Two strips fix a small solar panel in the head of a toy. The datum is the panel's centre; x runs across, y back.

- The panel's underside is flat, 25 mm wide and 41 long. The plastic seat below it is 26 mm wide.
- The seat has openings. Two, each 13 mm wide and centred on x = 0, lie at y = -1 to 7.5 and 10.3 to 20.8. One 21 mm wide ends at y = -8.6.
- Solder pads 3 mm across stand 0.4 mm down from the panel at x = ±5.2, y = 12.4. Each carries a 0.6 mm lead, which must not be crushed.
- The panel weighs 4 g and must stay put in any attitude.
- A child fits the strips without liquid glue.
- Full sun, up to 50 °C.
- 200,000 a year.

Double-sided adhesive foam sticks without liquid glue and takes up small unevenness between panel and seat.

Thickness has to clear the solder pads. They stand 0.4 mm down and reach 0.2 mm past the edge of the opening below them, so 1 mm of foam leaves 0.6 mm there. The leads themselves lie over the opening.

The openings leave a solid land along each side of the seat, from x = 6.5 to 13. A strip 5.5 mm wide fits there and also passes the solder pads, which end at x = 6.7. At 20 mm long it runs from y = -6 to 14 and stays clear of the wide front opening.

Each strip has 5.5 × 20 = 110 mm² of adhesive for half of a 4 g panel, or 0.02 N. That is about 0.2 kPa, so grip isn't the limit.

The strips are die cut from sheet. Corners of 0.5 mm radius are less likely to lift, and one plain shape serves either side.

CAD program (build123d, mm):

```python
"""Foam strip, drawn about its own centre, with z = 0 on the seat. From the panel's centre, the two strips' centres lie at x = ±9.8, y = 4."""

import math
from build123d import *

FOAM_W = 5.5
FOAM_L = 20
FOAM_T = 1


def outline(corners, z=0, inset=0, plane=Plane.XY):
    """A face through corners (x, y, radius), drawn in by inset."""
    points = [Vector(c[0], c[1], z) for c in corners]
    turn = math.copysign(1, sum(a.cross(b).Z for a, b in zip(points, points[1:] + points[:1])))
    ways = [(b - a).normalized() for a, b in zip(points, points[1:] + points[:1])]
    inward = [Vector(-w.Y, w.X) * turn for w in ways]
    points = [p + (inward[k - 1] + inward[k]) * (inset / (1 + inward[k - 1].dot(inward[k]))) for k, p in enumerate(points)]
    sides = [(b - a).length for a, b in zip(points, points[1:] + points[:1])]
    bends = [math.atan2(ways[k - 1].cross(w).Z, ways[k - 1].dot(w)) for k, w in enumerate(ways)]
    backs = [max(c[2] - inset * math.copysign(1, b * turn), 0.2) * math.tan(abs(b) / 2) if len(c) > 2 else 0 for c, b in zip(corners, bends)]
    fits = [min(1, 0.98 * side / (a + b + 1e-9)) for side, a, b in zip(sides, backs, backs[1:] + backs[:1])]
    backs = [back * min(fits[k - 1], fits[k]) for k, back in enumerate(backs)]
    edges = []
    for k, p in enumerate(points):
        if backs[k]:
            edges.append(Edge.make_tangent_arc(p - ways[k - 1] * backs[k], ways[k - 1], p + ways[k] * backs[k]))
        after = (k + 1) % len(points)
        edges.append(Edge.make_line(p + ways[k] * backs[k], points[after] - ways[k] * backs[after]))
    return plane * Face(Wire(edges))


def oblong(x0, x1, y0, y1, *radius):
    return [(x0, y0, *radius), (x1, y0, *radius), (x1, y1, *radius), (x0, y1, *radius)]


face = outline(oblong(-FOAM_W / 2, FOAM_W / 2, -FOAM_L / 2, FOAM_L / 2, 0.5))
thickness = FOAM_T

with BuildPart() as piece:
    extrude(face, thickness, dir=(0, 0, 1))

result = piece.part
```
